Where a chainsaw's guide bar is screwed to a beam, the running chain would rub on the beam. A piece between the two has to prevent that.

- Beam: flat side, 35 mm wide, crossing the bar at right angles.
- Guide bar: steel, 4 mm thick. The chain runs along both its edges, about 41 mm from the bar's centre line, and stands 1 mm proud of its face.
- Two M10 screws pass through bar and beam, 20 mm to each side of that centre line, along the beam.
- Keep at least 5 mm between chain and beam, since a slack chain swings.
- The joint must stay firmly clamped under shaking.
- Chain oil and sawdust.

We need 1,500 a year.

Thickness decides the clearance. The chain stands 1 mm proud, so an 8 mm plate leaves 7 mm to the beam.

In its plane the piece has to stay inside the chain. At 68 mm long it ends 34 mm from the bar's centre line and 7 mm short of the chain on each side, while still reaching 14 mm past each screw. It is 31 mm wide, 2 mm inside the beam's edges.

Solid plate is used because the full clamping force of both screws goes through it; a plastic pad would creep and let the screws go slack. In 6061-T6 it adds little weight to the tool.

The outline, with 4 mm corners, and the two 11 mm clearance holes are laser cut in one go, and tumbling takes off the burrs. Nothing else needs machining.

CAD program (CadQuery, mm):

```python
"""Bar spacer."""

import cadquery as cq

CLEARANCE = {3: 3.4, 4: 4.5, 5: 5.5, 6: 6.6, 8: 9, 10: 11, 12: 13.5, 16: 17.5, 24: 26}  # ISO 273
TUBE = 35
SPACER_T = 8
BAR_SCREWS = [(-20, 0), (20, 0)]
SPACER_L = 68

result = (
    cq.Workplane("XY")
    .rect(SPACER_L, TUBE - 4)
    .extrude(SPACER_T)
    .edges("|Z")
    .fillet(4)
    .faces(">Z")
    .workplane(origin=(0, 0, SPACER_T))
    .pushPoints(BAR_SCREWS)
    .hole(CLEARANCE[10])
)
```
